- Job: the sole of a powered foot that steadies a 160 kg hospital cart while its robot arm works.
- It covers the flat underside of a steel plate, 200 × 190 mm with 30 mm corner radii, and is glued to it. Three countersunk screws in the plate lie flush.
- The plate's underside is 43 mm above the floor when raised, and travels 50 mm down.
- Raised, the sole must stay at least 25 mm above the floor.
- It passes through a window of 206 × 196 mm with 33 mm corner radii, on the same centre.
- Load: 600 N in normal use, 1,500 N if the actuator pushes with all it has, and 50 N sideways from people leaning on the arm.
- Floors are smooth, often wet, and cleaned with disinfectant.
- 60 a year.

The sole has to grip a wet, smooth floor and hardly move sideways. I use NBR rubber sheet, 3 mm thick, laser cut, so a batch of 60 needs no mould.

The outline copies the plate: 200 × 190 mm with 30 mm corners. That leaves 3 mm to the window all round and no steel edge on the floor. The area is about 37,200 mm², so 600 N gives 0.016 MPa and 1,500 N gives 0.04 MPa, both low for rubber.

Thin sheet keeps the foot stiff in shear. With a shear modulus of about 0.7 MPa, 50 N moves it 50 × 3 / (0.7 × 37,200) = 0.006 mm.

Raised, the sole is 40 mm above the floor. It touches after 40 mm of the 50 mm travel, and the rest is for dips. There are no holes, so the screw heads stay covered. Grip on a wet floor is still to be tested.

The part in build123d (millimetres):

```python
"""Floor pad."""

from build123d import *

SUPPORT = (200, 190, 7.94)
SUPPORT_PAD = 3

with BuildPart() as pad:
    with BuildSketch():
        RectangleRounded(*SUPPORT[:2], 30)
    extrude(amount=SUPPORT_PAD)

result = pad.part
```
